- Pin of the hinge on which a grill's end wall swings through a quarter turn, a few times per outing.
- Datum: middle of the hinge, along its axis.
- Two fixed lugs, each 14 mm wide, centred at ±83 mm; bore 3.3 mm.
- Between them, the wall's knuckle: 151.4 mm long, bore 3.3 mm.
- Side load: up to 80 N at one lug, from the firebox trying to spread.
- The pin goes in once lugs and knuckle are lined up, and must never work out, in spite of heat, soot and shaking in a car.
- Free space past each lug: 5 mm along the axis. A wall lies 3.2 mm from the axis.
- 40,000 a year.

The pin must pass three bores in line and then be unable to leave, so it can't have a head at both ends beforehand. It is plain 304 wire, 3 mm thick, straightened and cut from coil. Once it is in place, both ends are pressed flat.

Each flat is 4 mm long, 4.8 mm wide and 1.6 mm thick. It overhangs the 3.3 mm bore by 0.75 mm on both sides, and its half width of 2.4 mm clears the wall. 304 is ductile enough to be flattened cold, and there is no clip or nut to loosen in the heat.

The round part is 180 mm long, exactly the distance over the lugs, and the whole pin is 188 mm. The 0.3 mm of play in the bores leaves room for soot. Strength decides nothing here: 80 N over 7.1 mm² is 11 MPa in shear.

The part in OpenSCAD (millimetres):

```openscad
// Hinge pin.

$fn = 96;

RIVET_STATIONS = [45, 211];
PIN_D = 3;
PIN_FLAT = [4.8, 1.6];  // section of its ends, which are pressed flat against the lugs
PIN_END = 4;  // length of its ends
LUG_WIDTH = 14;
LUG_SPAN = RIVET_STATIONS[1] - RIVET_STATIONS[0];
PIN_LENGTH = LUG_SPAN + LUG_WIDTH + 2 * PIN_END;

module slot(size) {
    hull()
        for (way = [-1, 1])
            translate([0, way * (size[0] - size[1]) / 2])
                circle(d = size[1]);
}

union() {
    cylinder(d = PIN_D, h = PIN_LENGTH - 2 * PIN_END, center = true);
    for (end = [0, 1])
        mirror([0, 0, end])
            translate([0, 0, PIN_LENGTH / 2 - PIN_END])
                linear_extrude(PIN_END)
                    slot(PIN_FLAT);
}
```
